Under a satellite's base deck, a folded rod aerial must be held near its free end until a pin is pulled.
- Datum: the pin's axis, upright, at the height of the rod's axis; x along the rod.
- Rod: anodised aluminium, 4 mm across, its axis at y = 3.7 mm. It leaves toward -y.
- Deck: underside 13.5 mm above the datum.
- Pin puller: stands on the deck. Its M8 × 0.75 nose reaches down to 7.5 mm above the datum. Its 3 mm pin reaches 6 mm below the datum, and withdraws 9 mm. Puller and pin are stainless steel, and the deck earths them.
- Forces: a few newtons; up to about 20 N if the rod resonates at launch.
- The rod's free end carries the highest radio voltage and must not be earthed by this part.
- Eight a year, for vacuum.

Because the rod's end is live, the catch is an insulator: phenolic laminate, which can also be threaded. The block is 24 by 18 mm and 20.5 mm high, and hangs from the deck.

A slot 5 mm high is open toward -y. Once it has the insulating sleeve asked for below, the rod lies between its back wall, 0.4 mm away, and the pin, 0.1 mm away, so it can't rattle far. The pin passes the slot into a hole below, and so is held at both sides of the rod. Withdrawn by 9 mm, its end is 0.5 mm clear above the slot.

The laminate alone doesn't keep the rod off earth. A bare rod is only 0.2 mm from the steel pin and can touch it, and until that is drawn only the rod's anodising parts them, which rattling can wear through. So the rod's designer is asked for a bonded polyimide sleeve at the pin, 0.1 mm thick with its adhesive and 20 mm long, its middle 355 mm from the rod's pivot. The slot has room for it. The rod's model doesn't have this sleeve yet, and until the rod has it, the pin can still earth its live end.

The puller's own nose screws into a thread 7.5 mm deep. An M3 thread beside it takes a screw through the deck, which stops the block from turning. Slot and block are milled in three set-ups.

The part in build123d (millimetres):

```python
"""Whip catch. Under the deck, about the puller's pin at the height of the rod; the pin bars the slot in which the stowed whip lies."""

from build123d import *

PITCH = {3: 0.5, 4: 0.7, 5: 0.8, 6: 1, 8: 1.25, 10: 1.5, 12: 1.75}
SHEET = 1.5
Z_DECK = 210
Z_UNDER = Z_DECK - SHEET
Z_WHIP = 195
CATCH_PIN, CATCH, CATCH_SLOT, CATCH_SCREW = (355, -3.7), (-8, 16, -7, 11, -7), 5, (10.5, 2)  # along and beside the stowed whip; the block's x, y and underside about that pin
PULLER_THREAD = (8, 0.75)
PULLER_NOSE = 7.5
PULLER_PIN = 3
UP = (Align.CENTER, Align.CENTER, Align.MIN)
HERE = Location()
CENTRE = [(0, 0)]


def boss(spots, d, z0, z1, at=HERE, mode=Mode.ADD):
    with Locations(*[at * Pos(x, y, z0) for x, y in spots]):
        Cylinder(d / 2, z1 - z0, align=UP, mode=mode)


def bore(spots, d, z0, z1, at=HERE):
    boss(spots, d, z0, z1, at, Mode.SUBTRACT)


def tap(spots, d, depth, top, at=HERE):
    """Blind threads down from top, each drilled three pitches deeper."""
    bore(spots, d, top - depth, top, at)
    bore(spots, d - PITCH[d], top - depth - 3 * PITCH[d], top, at)


(left, right, front, back, bottom), top = CATCH, Z_UNDER - Z_WHIP
with BuildPart() as part:
    with Locations((left, front, bottom)):
        Box(right - left, back - front, top - bottom, align=Align.MIN)
    with Locations((left, CATCH_SLOT / 2 - CATCH_PIN[1], 0)):  # the slot has room for the rod's insulating sleeve, 0.1 thick
        Box(right - left, back - front, CATCH_SLOT, align=(Align.MIN, Align.MAX, Align.CENTER), mode=Mode.SUBTRACT)
    bore(CENTRE, PULLER_PIN + 0.2, bottom, top)
    bore(CENTRE, PULLER_THREAD[0], top - PULLER_NOSE, top)
    bore(CENTRE, PULLER_THREAD[0] - PULLER_THREAD[1], top - PULLER_NOSE - 3 * PULLER_THREAD[1], top)
    tap([CATCH_SCREW], 3, 8, top)

result = part.part
```
